To tension a mower's track, a screw pushes the front wheel's axle forward through a yoke. You are designing the yoke's side arm; one stands on each side of the wheel. All sizes are from the axle's centre.

The arm pushes on a round collar, 26 mm across. At its rear it is welded to a 12 mm cross plate whose front face is 90 mm behind the axle. The screw presses on that plate 65 mm above the axle, with up to 3 kN for the pair of arms. The yoke slides inside a folded beam, whose top has its underside 44 mm above the axle. Sideways there is room between the wheel's hub, 26 mm from the track's middle, and the beam's flange at 51 mm.

Grit and water get everywhere. The yearly number is 1,200.

Because the screw pushes 65 mm above the axle, it tries to tip the yoke and lift its rear end. I use that: the arm's rear top edge stands 43.7 mm above the axle, so it meets the beam's top after 0.3 mm and slides along it.

The arm is a flat piece of 4 mm S235, laser-cut, and powder coated once the yoke is welded. Its rear edge is 64.7 mm high, which gives a long weld to the cross plate. From there the top runs level for 25 mm, then slopes down to a round end of 21 mm radius.

The hole is 26.5 mm, so the collar enters easily, with 7.75 mm of steel round it. Half the push, 1.5 kN on 26 x 4 mm, presses with 14 MPa. The tipping couple puts about 1 kN on the arm's end; at the cross plate that bends it with 1 kN x 90 mm = 90 N m, or 32 MPa.

The model, in FreeCAD:

```python
"""Yoke arm."""

import math
import FreeCAD as App
import Part
from FreeCAD import Vector

WHEEL_R, BAND_T, LUG_H = 84, 16, 15
AXLE_Z = WHEEL_R + BAND_T + LUG_H
AXLE_COLLAR_D = 26
BEAM_T = 4
BEAM_TOP = 163
YOKE_BACK = 102
TENSION_T = 12
YOKE_ARM_R, YOKE_TOP = 21, BEAM_TOP - BEAM_T - 0.3 - AXLE_Z

root = YOKE_BACK - TENSION_T
x = -BEAM_T / 2

# the sloping top edge runs down until it meets the round end
top = Vector(x, root - 25, YOKE_TOP)
low = Vector(x, -4, YOKE_ARM_R - 0.5)
dy, dz = top.y - low.y, top.z - low.z
a = dy**2 + dz**2
b = low.y * dy + low.z * dz
c = low.y**2 + low.z**2 - YOKE_ARM_R**2
t = (-b + math.sqrt(b**2 - a * c)) / a
meet = Vector(x, low.y + t * dy, low.z + t * dz)

bottom = Vector(x, 0, -YOKE_ARM_R)
sides = Part.makePolygon([bottom, Vector(x, root, -YOKE_ARM_R), Vector(x, root, YOKE_TOP), top, meet])
end = Part.Arc(meet, Vector(x, -YOKE_ARM_R, 0), bottom).toShape()
arm = Part.Face(Part.Wire(sides.Edges + [end])).extrude(Vector(BEAM_T, 0, 0))
arm = arm.cut(Part.makeCylinder(AXLE_COLLAR_D / 2 + 0.25, 2 * BEAM_T, Vector(-BEAM_T, 0, 0), Vector(1, 0, 0)))

result = arm
Part.show(result)
```
